On one handle of a pair of hand shears, a single fastener has two jobs: it is the hinge pin between handle and jaw, and the pivot of a thumb latch on the handle's outer face.

- The handle is a channel 11.4 mm wide overall, with 2 mm walls and 5.1 mm holes. A jaw shank 7.2 mm thick, with a 5.0 mm bore, turns inside it.
- Stacked outward from the handle's face: a washer 1.6 mm thick, two disc springs that must be held at 1.1 mm together to press with 135 N, and a latch 1.5 mm thick with a 6.2 mm hole.
- The latch has a raised boss starting 5.4 mm from the axis.
- The latch's drag must not depend on how hard the fastener is tightened.
- Hinge load: 1,630 N.
- An M4 lock nut, 5 mm high, goes on the far side over a washer 0.8 mm thick with a 4.3 mm bore. A size 2 cross-head driver is used.
- Exposed to rain. Yearly need: 100,000.

The latch stack adds up to 1.6 + 1.1 + 1.5 = 4.2 mm. A neck of that length and 6 mm in diameter stands on the handle's face, because it cannot enter the 5.1 mm hole. The head then holds the disc springs at their set height, whatever the nut's torque.

Below the neck a 4.88 mm journal runs 11.4 mm, the full width of the handle. The far washer seats on its end, so tightening does not squeeze the channel onto the shank. In double shear it carries 1,630 / (2 × 18.7) = 44 MPa, and bending is about 210 MPa.

The steps get smaller toward the thread, so the screw can be cold headed in 23MnB4 and leave the die. The M4 end is rolled, and the screw is hardened and nickel plated. The head is 9.8 mm across, which clears the latch's boss.

The model, in FreeCAD:

```python
"""Latch screw."""

import math

import FreeCAD as App
import Part
from FreeCAD import Vector

SCREW_SHANK = 4.88
SCREW_D, SCREW_PITCH, SCREW_END = 4, 0.7, 7  # M4, beyond the shoulder
TIP = 0.6
HEAD_D, HEAD_RIM, HEAD_H, HEAD_R = 9.8, 0.9, 2.8, 7
CROSS_L, CROSS_W, CROSS_DEPTH = 4.4, 1, 2.2  # for a size 2 cross-head driver; the wings are straight-sided
CROSS_CONE = [(1.7, 0.2), (0.9, CROSS_DEPTH), (0, 2.7)]  # radius and depth of the recess's middle
NECK_D = 6
SPACER_T = 1.6
DISC_H = 0.55  # as fitted, pressing with 135 N; 0.8 when free
SHEET, CHANNEL = 2, 3.7  # thickness; half the inside width
CHEEK = CHANNEL + SHEET
LATCH_T = 1.5
LATCH_Z = CHEEK + SPACER_T + 2 * DISC_H
LATCH_NECK = LATCH_Z + LATCH_T - CHEEK  # its length sets the disc springs, whatever the nut's torque
LINK_GRIP = 2 * CHEEK


def blank_radius(d, pitch):
    """Of a shank before its thread is rolled."""
    return round(d - 0.65 * pitch, 2) / 2


def threaded_end(d, pitch, shoulder, length):
    """The half section from a shoulder down: one pitch of run-out, then the thread."""
    r = blank_radius(d, pitch)
    return [(r, -shoulder), (r, -shoulder - pitch), (d / 2, -shoulder - pitch), (d / 2, TIP - length), (d / 2 - TIP, -length), (0, -length)]


def cross():
    """The corners of a cross recess."""
    arm = [(CROSS_W / 2 + 0.5, -CROSS_W / 2), (CROSS_L / 2, -CROSS_W / 2), (CROSS_L / 2, CROSS_W / 2), (CROSS_W / 2 + 0.5, CROSS_W / 2)]
    turns = [(math.cos(a), math.sin(a)) for a in map(math.radians, range(0, 360, 90))]
    return [(x * c - y * s, x * s + y * c) for c, s in turns for x, y in arm]


def screw_shank(neck, grip):
    """The half section from the head down to the shoulder: the neck, if there is one, and the journal."""
    top = [(NECK_D / 2, 0), (NECK_D / 2, -neck)] if neck else []
    return [*top, (SCREW_SHANK / 2, -neck), (SCREW_SHANK / 2, -neck - grip)]


def screw_head():
    """The half section from the rim over the dome into the recess."""
    cone = [Vector(r, 0, HEAD_H - depth) for r, depth in CROSS_CONE]
    rim = Vector(HEAD_D / 2, 0, HEAD_RIM)
    chord = cone[0] - rim
    rise = HEAD_R - math.sqrt(HEAD_R**2 - (chord.Length / 2) ** 2)
    crown = (rim + cone[0]) * 0.5 + Vector(chord.z, 0, -chord.x) * (rise / chord.Length)
    return [
        Part.LineSegment(Vector(HEAD_D / 2, 0, 0), rim).toShape(),
        Part.Arc(rim, crown, cone[0]).toShape(),
        *Part.makePolygon(cone).Edges,
    ]


neck = LATCH_NECK
grip = LINK_GRIP

shank = screw_shank(neck, grip) + threaded_end(SCREW_D, SCREW_PITCH, neck + grip, neck + grip + SCREW_END)
bottom = [(0, HEAD_H - CROSS_CONE[-1][1]), *shank[::-1], (HEAD_D / 2, 0)]
outline = Part.Wire(screw_head() + Part.makePolygon([Vector(x, 0, z) for x, z in bottom]).Edges)
screw = Part.Face(outline).revolve(Vector(0, 0, 0), Vector(0, 0, 1), 360)

corners = [Vector(x, y, HEAD_H) for x, y in cross()]
recess = Part.Face(Part.makePolygon(corners + corners[:1])).extrude(Vector(0, 0, -CROSS_DEPTH))

result = screw.cut(recess)
Part.show(result)
```
